The operator's panel of a circuit breaker gets a dark face with its markings, which lies on the raised field of a painted steel cover.

- The field is flat over 370 x 428 mm, with corners of about 3 mm radius. Positions are (x, up) from its centre, with x to the operator's left.
- Openings in the cover: 28 mm round at (0, 137); 22.5 mm round at (-119, -29); 33 x 25 at (53, -114); 26 x 8 at (-30, -123); an upright slot 26 x 145, round-ended, at (120, -49).
- A plug snaps into the slot through both layers. Its bead is 26.7 mm wide and catches 2 mm under its flange, which is 31 mm wide. The cover is 1.5 mm thick.
- A rating plate of 168 x 68 mm is stuck on at (0, 85.5).
- Indoors, up to 40 °C; hands and keys rub it.
- 1,200 a year.

The plug sets the thickness: it grips 2 mm and the cover takes 1.5, so 0.5 mm is left for the face, adhesive included. I use polycarbonate film of 0.375 mm, printed and backed with 0.125 mm of adhesive. It is tough enough for hands and keys, and needs no screws.

The outline is 366 x 426.5 mm with 1 mm corners. That keeps it 0.7 to 2.2 mm inside the edge of the flat, so no edge runs over the bend, where it would lift.

The openings repeat those of the cover, except the slot. It is 27 mm wide, so the plug's 26.7 mm bead passes the film without catching and snaps behind the steel. The plug's flange still covers the film by 2 mm all round.

A steel-rule die cuts outline and openings in one stroke, so they keep their places to each other. Such a die is cheap enough for 1,200 a year.

The model, in CadQuery:

```python
"""Fascia, with its adhesive.

The field's centre is at x = 0, z = 275. The back is y = 0; the operator looks at the front from +y and has +x on the left.
"""

import cadquery as cq

FIELD_X = 186
FIELD_Z = (60, 490)
FASCIA_T = 0.5
BUTTON_AT = (-119, 246)
FLAG_AT = (53, 161)
COUNTER_AT = (-30, 152)
SLOT_AT = (120, 226)
SLOT_W = 26
SLOT_L = 145
FLAG_WINDOW = (33, 25)
COUNTER_WINDOW = (26, 8)
KEY_HOLE_D = 28
TRIP_Z = 412

bottom, top = FIELD_Z[0] + 2, FIELD_Z[1] - 1.5

# The plate and its two windows, all with rounded corners
fascia = (
    cq.Workplane("XZ")
    .moveTo(0, (bottom + top) / 2)
    .rect(2 * (FIELD_X - 3), top - bottom)
    .moveTo(*FLAG_AT)
    .rect(*FLAG_WINDOW)
    .moveTo(*COUNTER_AT)
    .rect(*COUNTER_WINDOW)
    .extrude(-FASCIA_T)
    .edges("|Y")
    .fillet(1)
)

# Key hole, button hole and slot
openings = (
    cq.Workplane("XZ")
    .moveTo(0, TRIP_Z)
    .circle(KEY_HOLE_D / 2)
    .moveTo(*BUTTON_AT)
    .circle(22.5 / 2)  # 22 mm hole
    .moveTo(*SLOT_AT)
    .slot2D(SLOT_L + 1, SLOT_W + 1, 90)  # the slot clears its plug's bead
    .extrude(-FASCIA_T)
)

result = fascia.cut(openings)
```
